- Carries a gripper and leads two air lines to it; keep it light. Distances run back from the housing's front face; x is right, y up.
- Hub: reaches 3 mm back into the front bearing. Four M3 screws on a 52 mm circle at 45°, 4 mm dowel at (−17.5, −8), air holes at (±5.5, 20.5). Two screw heads, 7 mm wide and 4 high, stand on its back at (±17.5, 0).
- Bearings: 60 mm bore, ending at 9.8; 30 mm bore, from 71 to 78, its inner ring not clamped.
- Belt wheel: 32 mm bore, from 31 to 51, with an 8 × 7 key.
- Flag: two M3 screws at (26, ±5), seated at 22.
- Union rotor at 80: a 30 mm recess 1.6 deep, four M3 screws on a 24.5 mm circle at 45°, 3 mm dowel at (0, −11.5), air holes at (±4.3, 0).
- Load: 3 Nm, 104 N belt pull, 8 bar. 40 a year.

Strength doesn't set the sizes: 3 Nm on a plain 32 mm shaft is 0.5 MPa. Bearings and air holes do. The part holds about 100 cm³, so I turn it from 7075; steel would weigh half a kilogram more.

It steps down rearward from a 64 mm flange, which backs the front bearing and seats the flag, through a 38 mm collar for the wheel to 32 and 30 mm. The rear journal is 30.01 mm, because only its fit keeps the ring from creeping.

Two 5.5 mm bores run 64.5 mm in from the rear, 11 mm apart, with 5.5 mm of metal between them. Cross drillings from the flange's rim meet them, and 3 mm holes lead out to the front. The rim ends are widened to 4 mm for plugs.

Recesses round the air holes take O-rings at both ends. Two 8 mm pockets clear the hub's screw heads. The front face stops 0.2 mm short of the hub, so the hub clamps the bearing ring.

The model, in build123d:

```python
"""Spindle."""

import math
from build123d import *

PITCH = {2: 0.4, 3: 0.5, 4: 0.7, 5: 0.8}
LEAD_IN = 0.5
DOWEL_PRESS = 0.02  # a dowel's tight hole is reamed under size
DOWEL_ROOM = 0.5  # its loose hole is so much deeper
JOURNAL = 0.01  # k6, on the diameter
SLIP = 0.04  # pilots and running fits, off the shaft
FRONT_BEARING = (60, 78, 10)  # 6812
REAR_BEARING = (30, 42, 7)  # 6806
RING_WALL = 2
NIP = 0.2  # the front bearing is up to 0.15 under its width: both its rings stand so much proud, and are clamped
FRONT_BEARING_Z = NIP - FRONT_BEARING[2]  # its rear face
HUB_BACK = -3  # an adapter plate that slips into the bearing's bore
NOSE_Z = HUB_BACK - NIP  # the spindle's front face
HUB_PCD = 52
HUB_THREAD = 9
HUB_DOWEL, HUB_DOWEL_DEPTH = (-17.5, -8), 8
HEAD_POCKET = (8, 4.5)  # in the spindle, for the heads of the gripper's screws
HUB_SEAL, HUB_SEAL_DEPTH = (6, 1.5), 1.05  # squeezed 17 to 27 % across the nip
FLANGE_D, FLANGE_BACK = FRONT_BEARING[0] + 2 * RING_WALL, -22
COLLAR_D, COLLAR_BACK = 38, -31
SHAFT_D, SHAFT_END = REAR_BEARING[0], -80
SEAT_D = 32  # under the sprocket
REAR_BEARING_Z = -78  # its rear face
AIR_X, AIR_Y = 5.5, 20.5
AIR_BORE, AIR_BORE_DEPTH, AIR_CROSS_Z, AIR_HOLE = 5.5, 64.5, -17.5, 3
CROSS_HOLE = 3.3
PLUG_D = 4
PLUG_SEAT = 5
FACE_SEAL, FACE_SEAL_DEPTH = (6, 1), 0.8
KEY_W = 8
KEY_L = 18
KEY_SINK = 4
KEY_Z = -40.5
SPROCKET_BACK = -51
FLAG_SCREWS = [(26, 5), (26, -5)]
FLAG_THREAD = 6
ROTOR_PCD, ROTOR_THREAD, ROTOR_DOWEL = 24.5, 8, (0, -11.5)
MOUNT_X = 17.5
SMALL_DOWEL_DEPTH = 4
FRONT = (0, 0, 1)
REAR = (0, 0, -1)
UP = (0, 1, 0)
UNDER_TOP = (Align.CENTER, Align.CENTER, Align.MAX)


def polar(radius, angle):
    return radius * math.cos(math.radians(angle)), radius * math.sin(math.radians(angle))


def at_z(points, z):
    return [(x, y, z) for x, y in points]


def facing(points, way):
    """Places on a face that looks along way."""
    return [Plane(point, z_dir=way).location for point in points]


HUB_SCREWS = [polar(HUB_PCD / 2, angle) for angle in range(45, 360, 90)]
ROTOR_SCREWS = [polar(ROTOR_PCD / 2, angle) for angle in range(45, 360, 90)]
AIR_PORTS = [(AIR_X, AIR_Y), (-AIR_X, AIR_Y)]
AIR_BORES = [(AIR_X, 0), (-AIR_X, 0)]
MOUNT_SCREWS = [(MOUNT_X, 0), (-MOUNT_X, 0)]


def tap_drill(d):
    return round(d - PITCH[d], 2)


def drill_depth(d, thread):
    return thread + 1.5 * PITCH[d] + 0.05


def holes(points, way, d, depth):
    """Plain holes, sunk into a face that looks along way."""
    with Locations(*facing(points, way)):
        Cylinder(d / 2, depth, align=UNDER_TOP, mode=Mode.SUBTRACT)


def countersinks(points, way, d, size=LEAD_IN):
    with Locations(*facing(points, way)):
        Cone(d / 2, d / 2 + size, size, align=UNDER_TOP, mode=Mode.SUBTRACT)


def tapped_holes(points, way, d, thread):
    holes(points, way, d, thread)
    holes(points, way, tap_drill(d), drill_depth(d, thread))


def ream_depth(depth, press):
    return depth if press else depth + DOWEL_ROOM


def dowel_holes(points, way, d, depth, press=0):
    """Reamed for a dowel that goes in by depth, with a lead-in; the drill goes a little deeper."""
    depth = ream_depth(depth, press)
    holes(points, way, d - press, depth)
    holes(points, way, d - 0.2, depth + 0.6)
    countersinks(points, way, d - press, 0.3)


def contour(rows):
    """(diameter, z) corners of a turned face; a third number breaks that corner by a chamfer."""
    corners = []
    for k, (d, z, *size) in enumerate(rows):
        for other in (rows[k - 1], rows[(k + 1) % len(rows)]) if size else ():
            run = math.hypot((other[0] - d) / 2, other[1] - z)
            corners.append((d + (other[0] - d) * size[0] / run, z + (other[1] - z) * size[0] / run))
        if not size:
            corners.append((d, z))
    return corners


def half_section(rows):
    with BuildSketch(Plane.XZ) as section:
        Polygon(*[(d / 2, z) for d, z in contour(rows)], align=None)
    return section.sketch


SPINDLE_SECTION = [(0, NOSE_Z), (FRONT_BEARING[0] + JOURNAL, NOSE_Z, LEAD_IN), (FRONT_BEARING[0] + JOURNAL, FRONT_BEARING_Z), (FLANGE_D, FRONT_BEARING_Z, 0.3),
                   (FLANGE_D, FLANGE_BACK, LEAD_IN), (COLLAR_D, FLANGE_BACK), (COLLAR_D, COLLAR_BACK, LEAD_IN), (SEAT_D - SLIP, COLLAR_BACK),
                   (SEAT_D - SLIP, SPROCKET_BACK + 0.5, LEAD_IN), (SHAFT_D + JOURNAL, SPROCKET_BACK + 0.5), (SHAFT_D + JOURNAL, REAR_BEARING_Z + 0.5),
                   (SHAFT_D - SLIP, REAR_BEARING_Z), (SHAFT_D - SLIP, SHAFT_END, LEAD_IN), (0, SHAFT_END)]
HUB_SEAL_D = HUB_SEAL[0] + 2 * HUB_SEAL[1]
FACE_SEAL_D = FACE_SEAL[0] + 2 * FACE_SEAL[1]
KEY_FLOOR = SEAT_D / 2 - KEY_SINK


def key_outline():
    with BuildSketch(Plane((0, KEY_FLOOR, KEY_Z), x_dir=FRONT, z_dir=UP)) as outline:
        SlotOverall(KEY_L, KEY_W)
    return outline.sketch


rim = [(x, FLANGE_D / 2, AIR_CROSS_Z) for x, _ in AIR_BORES]
with BuildPart() as spindle:
    revolve(half_section(SPINDLE_SECTION), Axis.Z)
    extrude(key_outline(), KEY_SINK, dir=UP, mode=Mode.SUBTRACT)
    # Two air passages: along the shaft, up the flange, out at its face
    holes(at_z(AIR_BORES, SHAFT_END), REAR, AIR_BORE, AIR_BORE_DEPTH)
    holes(rim, UP, CROSS_HOLE, FLANGE_D / 2)
    holes(rim, UP, PLUG_D, PLUG_SEAT)  # the expander plug's hole: 4 +0.1, with a step to stand on
    holes(at_z(AIR_PORTS, NOSE_Z), FRONT, AIR_HOLE, NOSE_Z - AIR_CROSS_Z)
    holes(at_z(AIR_PORTS, NOSE_Z), FRONT, HUB_SEAL_D, HUB_SEAL_DEPTH)
    holes(at_z(AIR_BORES, SHAFT_END), REAR, FACE_SEAL_D, FACE_SEAL_DEPTH)
    tapped_holes(at_z(HUB_SCREWS, NOSE_Z), FRONT, 3, HUB_THREAD)
    holes(at_z(MOUNT_SCREWS, NOSE_Z), FRONT, *HEAD_POCKET)
    dowel_holes(at_z([HUB_DOWEL], NOSE_Z), FRONT, 4, HUB_DOWEL_DEPTH, DOWEL_PRESS)
    tapped_holes(at_z(FLAG_SCREWS, FLANGE_BACK), REAR, 3, FLAG_THREAD)
    tapped_holes(at_z(ROTOR_SCREWS, SHAFT_END), REAR, 3, ROTOR_THREAD)
    dowel_holes(at_z([ROTOR_DOWEL], SHAFT_END), REAR, 3, SMALL_DOWEL_DEPTH, DOWEL_PRESS)

result = spindle.part
```
